- Needed: two a year, a pair for one lander.
- Job: the pair holds an upright panel with electronics, 17.5 kg in all, out from the lander's frame.
- Datum: the axis of a horizontal frame cylinder, 400 mm across.
- The panel's back face stands 422 mm from the axis. Each bracket takes two M6 screws from the panel's outer side, 35 and 125 mm above the axis; their far ends can't be held.
- A horizontal 4 mm web between the two brackets meets each from 270 to 410 mm out, with its underside 46 mm above the axis. It takes the sideways load.
- Load at launch, about 460 mm from the axis: up to 820 N vertically on one bracket, as the panel's heavy end is nearer to it, and 515 N sideways on each.

The panel stands 222 mm clear of the cylinder, so the bracket is a long cantilever. I cut it from 4 mm 5052 and fold one 45 mm flange, with 8.7 mm holes for clinch nuts behind the two screws.

The blade runs from 10 to 150 mm above the axis, and its root is cut to the cylinder's radius for welding. Vertically, 820 N bends it to about 15 MPa even at the inner hole. Sideways, 515 N on a bare blade would give about 580 MPa there and bend it for good, so it depends on the web.

Two 70 mm holes on the middle line save 80 g where bending stress is low. The outer one dips below the web's line and interrupts its weld by up to 36 mm, which I accept on a 140 mm joint.

The part in OpenSCAD (millimetres):

```openscad
// Panel bracket, drawn lying flat: the cylinder's axis is z, and y points up.

$fn = 96;
eps = 0.01;

TANK_AT = 635;
TANK_Z = 560;
SPACER_R = 200;
BRACKET_T = 4;
BRACKET_SCREW = 27;
PANEL_X = 1057;
PANEL_SCREW_Z = [595, 685];

// The outside radius of a bend. Inside it is one thickness, and one and a half in plate from 5 mm.
function setback(t) = t < 5 ? 2 * t : 2.5 * t;

reach = PANEL_X - TANK_AT;
low = 10;
high = 150;
length = 45;
screws = [for (z = PANEL_SCREW_Z) z - TANK_Z];
windows = [[250, 80, 70], [350, 80, 70]];

t = BRACKET_T;

// The area inside the bend, inset from the outer faces; x runs out and y runs up the flange.
module bend_area(inset, over = 0) {
    r = setback(t);
    hull() {
        translate([reach - r, r]) circle(r - inset);
        polygon([
            [100 - over, inset],
            [reach - r, inset],
            [reach - inset, length + over],
            [100 - over, length + over]
        ]);
    }
}

// Plate, square bend and flange in one section.
module section() {
    difference() {
        bend_area(0);
        bend_area(t, eps);
    }
}

// The flange seen from the panel, with its rounded corners and screw holes.
module flange_outline() {
    difference() {
        hull() {
            translate([low, 0]) square([high - low, setback(t)]);
            for (y = [low + t, high - t])
                translate([y, length - t]) circle(t);
        }
        for (y = screws)
            translate([y, BRACKET_SCREW]) circle(d = 8.7);
    }
}

difference() {
    intersection() {
        translate([0, high + 1, 0])
            rotate([90, 0, 0])
                linear_extrude(high - low + 2) section();
        translate([99, 0, 0])
            rotate([90, 0, 90])
                linear_extrude(reach - 98) flange_outline();
    }

    // The spacer's edge
    translate([0, 0, -1]) cylinder(r = SPACER_R, h = t + 2, $fn = 720);

    for (w = windows)
        translate([w[0], w[1], -1]) cylinder(d = w[2], h = t + 2, $fn = 192);
}
```
